A rubber flap closes the rear outlet of a rotary mower deck and holds back what the blade throws. Something must press its upper edge evenly against the deck's rim.

- Flap: rubber, 330 × 54 × 3, hanging freely below its fixing line.
- Four M5 × 10 screws on one line, at −150, −50, +50 and +150 from the middle.
- They pass through the flap and the 2 mm rim into nuts 2 mm high.
- The rim is flat for 10 mm above and below the screw line.
- Stones strike the flap, and it swings all day; it must not tear at the screws.
- Dealers replace the flap, with bare hands near the edge.
- Wet clippings, 300 a year.

Screw heads alone would bear on a ring only 1.5 mm wide round each hole, and the rubber would tear there. A continuous strip spreads the clamping over the flap's full 330 mm.

It is 2 mm DC01, laser-cut. Flap, strip, rim and nut then add up to 9 mm, which suits the 10 mm screws; a strip above 3 mm would leave the nuts partly empty. The width is 16 mm, so it stays on the flat of the rim with 2 mm to spare above and below. That leaves 38 mm of the flap hanging below the strip.

The four holes are 5.5 mm, wide enough to line up with the soft flap. The corners are rounded to 3 mm and the long edges brushed to 0.3 mm on both sides, because the rubber bends over one of them and a hand meets the other. The strip is then powder coated.

CAD program (build123d, mm):

```python
"""Flap strip."""

import math
from build123d import *

EDGE_BREAK, NOTCH_L = 0.3, 15  # on cut edges that a hand meets, except in short notches
CLEARANCE = {3: 3.2, 4: 4.5, 5: 5.5, 6: 7, 8: 9}  # holes for screws, ISO 273
DECK_T = 2
FLAP_L = 330
FLAP_SCREWS = (-150, -50, 50, 150)
STRIP_W = 16


def flap_strip_blank():
    with BuildPart() as strip:
        with BuildSketch():
            RectangleRounded(FLAP_L, STRIP_W, 3)
            with Locations(*[(u, 0) for u in FLAP_SCREWS]):
                Circle(CLEARANCE[5] / 2, mode=Mode.SUBTRACT)
        extrude(amount=DECK_T)
    return strip.part


blank = flap_strip_blank()
t = DECK_T

cuts = blank.faces().filter_by(lambda face: math.isclose(face.area, t * (face.outer_wire().length / 2 - t), rel_tol=0.01))
burrs = []
for skin in blank.faces().filter_by(GeomType.PLANE) - cuts:
    plate = Solid.extrude(skin, skin.normal_at() * -t)
    rim = [edge for edge in skin.edges() if edge in cuts.edges() and edge.length > NOTCH_L and not edge.is_closed]
    burrs += (plate - plate.chamfer(EDGE_BREAK, None, rim)).solids() if rim else []
with BuildPart() as piece:
    add(blank)
    add(burrs, mode=Mode.SUBTRACT)

result = piece.part
```
